An angler's clipper carries a small folding knife for bait and heavy line.

From the pivot axis, x toward the point when shut:
- It turns on a 5.5 mm shoulder. A flat spacer lies below, and disc springs 7.5 mm across press on it from above with 47 N.
- A fixed stop stands at x = 4 to 6.4, y = 1.9 to 2.5. It must halt the knife shut, and after half a turn.
- At x = 9 a domed rivet head stands 0.2 mm above the spacer, where it is 1.88 mm across. It should hold the knife shut.
- Usable edge: at least 25 mm, on the +y side, with a 10 N cut at its middle.
- Shut, it stays within 5 mm of the centre line and 52 mm of the pivot.
- A wet fingernail must open it.

Make 200,000 a year.

The blade is 0.8 mm stainless 420, blanked and pierced, hardened, then ground on its upper face only, so that it lies flat on the spacer.

The pivot hole is 5.6 mm in an eye 7.6 mm across. Beside the stop the blade is cut back to y = 1.8, which halts it shut with 0.1 mm of play. Behind the pivot a spur has its flat at y = -2.6. After half a turn that flat meets the stop's outer face, again with 0.1 mm. A coined dimple, 1.9 mm across and 0.25 mm deep, drops over the rivet head.

The edge starts at x = 13.5 and runs 32 mm before the tip rounds off. A 10 degree bevel thins the blade, and a second one of 30 degrees, 0.5 mm wide, gives the edge some body.

A 9 x 2.8 mm slot gives the fingernail its hold, once the pick that folds over it has been swung aside. It keeps 1 mm of metal to the spine, enough to pierce cleanly.

CAD program (CadQuery, mm):

```python
"""Knife."""

from math import cos, radians, sin, sqrt, tan
import cadquery as cq

RIVET_X = 9
TOOL_T, TOOL_R, PIVOT_HOLE = 0.8, 3.8, 5.6
KNIFE_HEEL, KNIFE_BELLY, KNIFE_RISE = 13.5, 41, 5  # where the edge begins, where it turns toward the point, and by what angle
KNIFE_BEVEL, KNIFE_LAND = 10, 0.2
KNIFE_EDGE = 30  # a second, narrow bevel
SPUR_L = 4.7  # the spine runs on behind the pivot, and meets the stop when the knife is open
DIMPLE_D, DIMPLE_H = 1.9, 0.25  # coined underneath; it drops over the rivet's head and keeps the knife shut
SLOT_X, SLOT_L, SLOT_W = 23.5, 9, 2.8
SLOT_WEB = 1  # metal between slot and spine
PLATE_T = 0.6
STOP_Y = 1.9
STOP_PLAY = 0.1


def polar(length, angle):
    return cq.Vector(length * cos(radians(angle)), length * sin(radians(angle)))


CHOIL_Y, SPUR_Y = STOP_Y - STOP_PLAY, -STOP_Y - PLATE_T - STOP_PLAY
SLOT_Y = SLOT_WEB + SLOT_W / 2 - TOOL_R
KNIFE_POINT = cq.Vector(KNIFE_BELLY, TOOL_R) + polar(7.5, -KNIFE_RISE)
BELLY_SETBACK = 20 * tan(radians(KNIFE_RISE / 2))  # from the belly's corner to the ends of its 20 mm arc
BELLY_START = cq.Vector(KNIFE_BELLY, TOOL_R) + polar(BELLY_SETBACK, -KNIFE_RISE)

# corners (x, y, radius)
BLADE = [(-SPUR_L, -TOOL_R, 0.7), (39.5, -TOOL_R, 15), (KNIFE_POINT.x, KNIFE_POINT.y, 1.1)]
CHOIL = [(10.5, TOOL_R, 4), (7.3, CHOIL_Y, 2)]
EYE = [(sqrt(TOOL_R**2 - CHOIL_Y**2), CHOIL_Y, 0.4), (-sqrt(TOOL_R**2 - SPUR_Y**2), SPUR_Y, 0.4)]
SPUR = (-SPUR_L, SPUR_Y, 0.4)

knife = (
    cq.Workplane("XY")
    .moveTo(*BLADE[0][:2])
    .lineTo(*BLADE[1][:2])
    .lineTo(*BLADE[2][:2])
    .lineTo(BELLY_START.x, BELLY_START.y)
    .tangentArcPoint((KNIFE_BELLY - BELLY_SETBACK, TOOL_R), relative=False)
    .lineTo(*CHOIL[0][:2])
    .lineTo(*CHOIL[1][:2])
    .lineTo(*EYE[0][:2])
    .threePointArc((-TOOL_R, 0), EYE[1][:2])  # the round eye at the pivot
    .lineTo(*SPUR[:2])
    .close()
    .extrude(TOOL_T)
)
for x, y, radius in [*BLADE, *CHOIL, *EYE, SPUR]:
    knife = knife.edges(cq.selectors.NearestToPointSelector((x, y, TOOL_T / 2))).fillet(radius)

slot = cq.Workplane("XY").pushPoints([(SLOT_X, SLOT_Y)]).slot2D(SLOT_L, SLOT_W).extrude(TOOL_T)
pivot = cq.Workplane("XY").circle(PIVOT_HOLE / 2).extrude(TOOL_T)
dimple = cq.Workplane("XY").pushPoints([(RIVET_X, 0)]).circle(DIMPLE_D / 2).extrude(DIMPLE_H)
knife = knife.cut(slot).cut(pivot).cut(dimple)

# ground bevel and edge
grind = cq.Workplane("XY").box(50, 10, 2, centered=(False, True, False)).val()
for place in (
    cq.Location((KNIFE_HEEL, TOOL_R, KNIFE_LAND), (1, 0, 0), -KNIFE_BEVEL),
    cq.Location((KNIFE_HEEL, TOOL_R, 0), (1, 0, 0), -KNIFE_EDGE),
    cq.Location((KNIFE_BELLY, TOOL_R, 0), (0, 0, 1), -KNIFE_RISE) * cq.Location((-2, 0, 0), (1, 0, 0), -KNIFE_EDGE),
):
    knife = knife.cut(cq.Workplane(obj=grind.moved(place)))

result = knife
```
